Two of these brackets join a drone's landing legs and accessory rails to its body, 6,000 a year. From a datum midway between the rails, in the bracket's middle plane, the 10 mm rails pass at ±30 mm in rubber grommets with a 14 mm neck for a 3 mm panel. Each leg is a 3 mm strip, 18 mm wide, against the outer face, with M3 bolts at ±69.6 mm, 2.6 mm up, and ±57.5 mm, 13.5 mm up. The body's plate has its underside 30.9 mm up; M3 bolts come down through its 7.5 mm slots at ±52.8 mm, 15.8 mm inboard. In the worst landing one leg pushes up with 74 N, 107 mm from the middle.

Rails and legs want a thin upright web, while the plate wants a level seat 15.8 mm inboard. A PA6-GF30 moulding gives both in one piece.

- **Web:** 3 mm, as the grommets need. The eyes are 14 mm, so the grommets sit tight, with 4 mm of rim below. A 30 x 9 mm slot opens the middle.
- **Shelves:** two channels, 18 mm wide, bridge the plate's slots with flat tops. Cheeks 2.2 mm thick and 9.5 mm deep stiffen them at the web and taper away toward the bolt.
- **Load:** 74 N at 107 mm puts 74 x 159.8 / 105.6 = 112 N on the near seat. If all of it acts at the bolt, 14.3 mm from the web's face, it makes 1,600 N mm on 89 mm³, or 18 MPa. Bending of the web out of its plane is left to a drop test.
- **Mould:** the shelves lie along the mould's opening and have 0.6° of draft, but for their flat tops, which have none so as to sit level; slides from above form these tops and the bolt holes through them.

The part in CadQuery (millimetres):

```python
"""Cross bracket, from the brief's datum: x runs across to the rails, y up and z inboard."""

from math import cos, radians, sin, tan
import cadquery as cq

ROTORS = 6
DECK = 210  # underside of the top plate
POST_H = 37.5
FLOOR = DECK - POST_H  # upper face of the bottom plate
PLATE_T = 1.6
ARC_SLOTS = [(37, 5.5), (54, 7.5)]  # radius, width
ARC_SLOT_SPAN = 36
M3_CLEAR = 3.4
RIB_DRAFT = 0.6
RAIL_X = 30
RAIL_Z = 140
WEB_T, ARCH_Y = 3, 30
LEG_CENTRE = (-40, 33)
LEG_R = 155
BOLT_ANGLES = (45, 51)
EYE_D = 14
EYE_R = 11
SHELF_W, SHELF_END, SHELF_CHEEK, SHELF_DEPTH = 18, 6, 2.2, 9.5  # the brackets' seats under the bottom plate
GEAR_BOLT_ANGLE = radians(180 / ROTORS - ARC_SLOT_SPAN / 2)  # the four bolts stand in opposed ends of the outer slots, so the gear can't turn
GEAR_BOLT_X, GEAR_BOLT_Y = ARC_SLOTS[1][0] * cos(GEAR_BOLT_ANGLE), ARC_SLOTS[1][0] * sin(GEAR_BOLT_ANGLE)
SHELF_TOP, SHELF_BOLT = FLOOR - PLATE_T - RAIL_Z, ARCH_Y - WEB_T - GEAR_BOLT_Y  # above the rails; inboard of the web


def polar(r, angle):
    return r * cos(radians(angle)), r * sin(radians(angle))


def on_leg(angle, origin, r=LEG_R):
    """A point of the right leg's arc, as x and z from origin."""
    dx, dz = polar(r, angle)
    return LEG_CENTRE[0] + dx - origin[0], LEG_CENTRE[1] + dz - origin[1]


def bracket_shelf():
    """A channel that reaches inboard from the web and bridges the slot; its top is flat."""
    inner, foot, end = SHELF_W / 2 - SHELF_CHEEK, SHELF_TOP - SHELF_DEPTH, SHELF_BOLT + SHELF_END
    under = SHELF_TOP - WEB_T - (SHELF_BOLT - WEB_T) * tan(radians(RIB_DRAFT))
    length = end - WEB_T / 2
    draft = length * tan(radians(RIB_DRAFT))
    # the channel's hollow is widest at its inboard end
    hollow = (
        cq.Workplane("XY", origin=(0, foot - 1, end))
        .rect(2 * (inner + draft), under + draft - (foot - 1), centered=(True, False))
        .extrude(-length, taper=RIB_DRAFT)
    )
    side = (
        cq.Workplane("YZ")
        .polyline([(SHELF_TOP, 0), (SHELF_TOP, end), (under - 1, end), (foot, 2 * WEB_T), (foot, 0)])
        .close()
        .extrude(SHELF_W, both=True)
    )
    bolt = (
        cq.Workplane("XZ", origin=(0, SHELF_TOP, 0))
        .moveTo(0, SHELF_BOLT)
        .circle(M3_CLEAR / 2)
        .extrude(SHELF_DEPTH)
    )
    return (
        cq.Workplane("XY", origin=(0, foot, WEB_T / 2))
        .rect(SHELF_W, SHELF_DEPTH + 1, centered=(True, False))
        .extrude(length, taper=RIB_DRAFT)
        .cut(hollow)
        .intersect(side)
        .cut(bolt)
    )


inner, outer, foot, origin = GEAR_BOLT_X - SHELF_W / 2, GEAR_BOLT_X + SHELF_W / 2, SHELF_TOP - SHELF_DEPTH, (0, RAIL_Z)
# a third number rounds that corner
half = [(36, 18, 6), (inner, foot), (inner, SHELF_TOP), (outer, SHELF_TOP), (outer, foot), (80, 2, 5),
        (70, -7, 5), (52, -4, 10), (38, -EYE_R, 10), (22, -EYE_R, 10), (14, -5, 10)]
points = half + [(-p[0], *p[1:]) for p in reversed(half)]

bracket = cq.Workplane("XY").polyline([p[:2] for p in points]).close().extrude(WEB_T / 2, both=True)
for x, y, r in [p for p in points if len(p) == 3]:
    bracket = bracket.edges(cq.selectors.NearestToPointSelector((x, y, 0))).fillet(r)

bracket = (
    bracket.faces(">Z")
    .workplane(origin=(0, 0, 0))
    .pushPoints([(RAIL_X, 0), (-RAIL_X, 0)])
    .hole(EYE_D)
    .pushPoints([(s * x, z) for x, z in (on_leg(a, origin) for a in BOLT_ANGLES) for s in (1, -1)])
    .hole(M3_CLEAR)
    .pushPoints([(0, 6.5)])
    .slot2D(30, 9)
    .cutThruAll()
)

shelf = bracket_shelf()
for x in (GEAR_BOLT_X, -GEAR_BOLT_X):
    bracket = bracket.union(shelf.translate((x, 0, 0)))

result = bracket
```
